Fitters need to read a stepper motor's type and current while they wire it. The marking goes on the side where the leads come out, on the painted edges of the steel stack. That face is flat for 50 mm across and 92 mm along the motor. In use the surface may pass 100 °C and gets wiped with oily rags. Nothing may stand out by more than 0.5 mm there. 20,000 a year.

A separate marking lets one painted motor be sold under several ratings, so I use a self-adhesive label rather than marking the iron. Polyester film stands the heat and the oil, and at 0.1 mm it stays well within the 0.5 mm allowed.

It is an ellipse, 40 mm across the motor and 25 mm along it. That leaves 5 mm of flat face at each side, so no edge is bent over a rounded corner, and an outline without corners gives a rag nothing to lift. A steel-rule die cuts it from the strip.

The model, in FreeCAD:

```python
"""Label."""

import FreeCAD as App
import Part
from FreeCAD import Vector

LABEL_W, LABEL_L, LABEL_T = 40, 25, 0.1

outline = Part.Ellipse(Vector(0, 0, 0), LABEL_W / 2, LABEL_L / 2).toShape()
label = Part.Face(Part.Wire([outline])).extrude(Vector(0, 0, LABEL_T))

result = label
Part.show(result)
```
